One cheek of a robot's forearm holds a 6812 ball bearing, 60 x 78 x 10, that supports the wrist. Its outer ring has a shoulder on one side and needs holding on the other, so that this cheek takes its part of side loads: at worst 600 N outward.

Angles are from the direction of the forearm's root, radii from the bearing's axis.

- The cheek's face lies 0.2 mm below the ring's free face. M3 threads, 7.5 deep, at radius 43.3, at ±35° and ±100°.
- A trunnion of 64 mm diameter turns inside.
- A plastic cover closes the cheek. Its wall comes within 43 mm of the axis at 180° and within 47.3 mm at -90°, and two of its screw bosses, 13 mm thick, stand at radius 46, ±122°.
- A toothed belt runs from 4.3 mm above the ring's face, within radius 32 round the axis, and leaves toward the root.
- 400 robots a year, one each.

The cover's wall and bosses stand where a full ring would go, so I leave that side open. The part is an arc over 216°, ending about 6° before each boss. With screws near both ends it still holds the bearing on more than half its circle, so the ring can't tip out.

It is laser cut from 2 mm plate, as the belt passes close above. The screws must have button heads: 1.65 mm high, they clear the belt by 0.65 mm, where the 3 mm head of a cap screw would foul it. The inner radius of 36.5 mm covers the outer 2.5 mm of the bearing's ring and clears the trunnion by 4.5 mm. The outer radius of 47 mm leaves 2 mm of steel outside the 3.4 mm screw holes, and 0.3 mm to the cover's wall at -90°.

The cheek lies 0.2 mm low, so the screws clamp the bearing and not the casting. With one side open they don't share 600 N equally: for balance about the axis, the two at ±100° carry some 250 N each and the two at ±35° some 50 N each, before any prying. The plate is thin and open, so I choose S355 over mild steel, zinc plated.

The part in FreeCAD (millimetres):

```python
"""J5 retainer. Open toward the cheek's tip, where the cover leaves no room; u points to the root."""

import math

import FreeCAD as App
import Part
from FreeCAD import Vector

CLEAR = {3: 3.4}


def polar(r, degrees):
    return Vector(r * math.cos(math.radians(degrees)), r * math.sin(math.radians(degrees)), 0)


LID_T = 2
J5_RETAINER = (36.5, 47, 108)
J5_RETAINER_SCREWS = tuple(polar(43.3, turn) for turn in (-100, -35, 35, 100))

inner, outer, half = J5_RETAINER
profile = Part.Wire([
    Part.Arc(polar(outer, -half), polar(outer, 0), polar(outer, half)).toShape(),
    Part.LineSegment(polar(outer, half), polar(inner, half)).toShape(),
    Part.Arc(polar(inner, half), polar(inner, 0), polar(inner, -half)).toShape(),
    Part.LineSegment(polar(inner, -half), polar(outer, -half)).toShape(),
])
part = Part.Face(profile).extrude(Vector(0, 0, LID_T))

for screw in J5_RETAINER_SCREWS:
    part = part.cut(Part.makeCylinder(CLEAR[3] / 2, LID_T + 2, screw - Vector(0, 0, 1)))

result = part
Part.show(result)
```
